Dust and resin splashes must not get in behind a cart's control panel. The panel is 186 × 138 mm with 6 mm corners, and is screwed against the flat end of a plastic cover. You are designing the seal between them.

From the panel's centre, the M4 panel screws are at (±86, ±50). Four other M4 screws, at (±86, ±34), hold a box behind the cover. Their button heads, 7.6 mm across and 2.2 mm high, stay between cover and panel. The cover has a round window of 114 mm, centred at (27, 1). Nuts and terminals on the panel's back pass through it and fill an area from 6 to 62 mm to the window's side of the panel's centre, and up to 51 mm above and below it.

The panel is opened now and then for repairs, and the seal should survive that. 200 a year.

The button heads decide the thickness. They keep panel and cover 2.2 mm apart, so 3 mm of soft closed-cell foam is squeezed by 0.8 mm, about a quarter. The panel screws stand 16 mm outside the heads, so tighten them only until the panel lands. Any harder, and they bend the 2 mm aluminium panel over the heads, which crushes the foam at the corners and can lift the panel off it halfway up the sides. Stopping there also spares the foam when the panel is refitted.

It is stamped from sheet with a steel-rule die, in one stroke with all its holes.

The outline matches the panel, 186 × 138 mm with 6 mm corners. The opening is 146 × 114 mm and clears the parts on the panel's back by at least 6 mm. The band is 20 mm wide at the sides, where the screws are, and 12 mm above and below. The round window cuts under the band on one side, but at least 9 mm of foam still bears on the cover there.

Four holes of 4.5 mm pass the panel's screws. Four of 9 mm go round the button heads, so the panel lands on metal and not on foam.

The model, in CadQuery:

```python
"""Panel gasket."""

import cadquery as cq

PANEL_W = 186
PANEL_H = 138
PANEL_R = 6
GASKET_T = 3
GASKET_HOLE = (146, 114)
LIP_X = 86
PANEL_SCREWS = [(x, y) for x in (-LIP_X, LIP_X) for y in (-50, 50)]
BOX_SCREWS = [(x, y) for x in (-LIP_X, LIP_X) for y in (-34, 34)]  # hold the box in the cover while the panel is off
CLEAR = {4: 4.5, 5: 5.5, 6: 6.6, 8: 9, 10: 10.5, 12: 13}  # clearance holes

window = cq.Workplane("XY").rect(*GASKET_HOLE).extrude(GASKET_T).edges("|Z").fillet(PANEL_R)

result = (
    cq.Workplane("XY")
    .rect(PANEL_W, PANEL_H)
    .extrude(GASKET_T)
    .edges("|Z")
    .fillet(PANEL_R)
    .cut(window)
    .faces(">Z")
    .workplane(origin=(0, 0, GASKET_T))
    .pushPoints(PANEL_SCREWS)
    .hole(CLEAR[4])
    .faces(">Z")
    .workplane(origin=(0, 0, GASKET_T))
    .pushPoints(BOX_SCREWS)
    .hole(CLEAR[8])
)
```
